- Bobbed hair and skull of a life-size waitress robot, in one colour; the separate white face is fixed in it for good.
- Datum: the neck's shoulder, on the head's upright axis. The crown must end 310 mm above it to give the robot its height.
- Neck: a round shoulder of 104 mm diameter, flat out to about 94 mm, where its edge begins to round, with a 77 mm spigot that rises 12 mm. The cap is glued to both. Both are moulded faces, so leave 1.5 mm round the spigot.
- Face: half an egg, about 250 mm wide, with a flat upright back 60 mm ahead of the axis. It reaches from just above the neck to a fringe line at 192 mm, which rises 7° toward the front.
- No load but its own weight, the face's and a pat on the head. 120 a year, indoors.

The head stands highest on the robot, so it should be light and hollow. Rotational moulding in PA6 with a 3 mm wall gives a closed, seamless skin from a simple mould, and one hole is then sawn in it.

The crown is half a ball of 150 mm radius. Below it the shape draws in like an egg and is cut flat at the neck, where it is about 101 mm across. An 80 mm hole there leaves a ring some 10 mm wide. Its inner 7 mm stand on the flat of the neck's shoulder; the rest lies over the shoulder's rounded edge, where glue fills a gap that grows to 1.3 mm.

The face's seat is moulded in as a step: an upright wall 60 mm ahead of the axis and a fringe above it, joined by a 12 mm radius. At that wall the cap is about 275 mm at its widest, where hair frames the face by a good 10 mm on each side. Edges round the step have a 6 mm radius, which moulds well and takes paint.

The part in FreeCAD (millimetres):

```python
"""Cap. The origin is the centre of the crown's ball, on the head's axis: the neck's shoulder lies at z = -160, and the face looks toward -y."""

import math
import FreeCAD as App
import Part
from FreeCAD import Vector

HEIGHT = 1650
WALL = 3
EDGE = 6  # radius of moulded edges
NAPE, BROW = 1340, 1532
CAP_R, CAP_DROP = 150, 170  # the crown is a half ball; below it the cap is an egg
HEAD_Z = HEIGHT - CAP_R
CHEEK_Y, FRINGE_RISE, TEMPLE_R = -60, 7, 12  # the face lies against the cap's cheek sides, under its fringe
NAPE_D = 80


def face_seat(depth):
    """What lies ahead of the cheek sides and under the fringe, grown by depth."""
    reach = 2 * CAP_R
    rise = math.radians(FRINGE_RISE)
    corner = Vector(0, CHEEK_Y + depth, BROW - HEAD_Z + depth * (1 - math.sin(rise)) / math.cos(rise))
    points = [corner + Vector(-reach, y, z) for y, z in ((0, 0), (-reach, reach * math.tan(rise)), (-reach, -reach), (0, -reach))]
    seat = Part.Face(Part.makePolygon(points + points[:1])).extrude(Vector(2 * reach, 0, 0))
    temple = [e for e in seat.Edges if e.CenterOfMass.isEqual(corner, 1e-3)]
    return seat.makeFillet(TEMPLE_R + depth, temple)


def cap_body(depth=0):
    r, drop, floor_z = CAP_R - depth, CAP_DROP - depth, NAPE - HEAD_Z + depth
    top, floor = Vector(0, 0, r), Vector(0, 0, floor_z)
    crown = Part.Arc(top, Vector(0, r * math.sin(math.pi / 4), r * math.cos(math.pi / 4)), Vector(0, r, 0))
    ellipse = Part.Ellipse(Vector(0, 0, drop), Vector(0, r, 0), Vector(0, 0, 0))
    egg = Part.ArcOfEllipse(ellipse, math.pi / 2, math.acos(floor_z / drop))
    rim = Vector(0, r * math.sqrt(1 - (floor_z / drop) ** 2), floor_z)
    profile = Part.Wire([
        Part.LineSegment(floor, top).toShape(),
        crown.toShape(),
        egg.toShape(),
        Part.LineSegment(rim, floor).toShape(),
    ])
    body = Part.Face(profile).revolve(Vector(0, 0, 0), Vector(0, 0, 1), 360)
    body = body.cut(face_seat(depth))
    edges = [e for e in body.Edges
             if not e.isNull() and not e.Degenerated and not isinstance(e.Curve, Part.Line) and e.CenterOfMass.y < CHEEK_Y + EDGE]
    return body.makeFillet(EDGE - depth, edges)


HOLE_LEAD = 4  # a drill starts this far above the skin

through = WALL + 2
drill = Part.makeCylinder(NAPE_D / 2, through + HOLE_LEAD, Vector(0, 0, NAPE - HEAD_Z - HOLE_LEAD))

result = cap_body().cut(cap_body(WALL)).cut(drill)
Part.show(result)
```
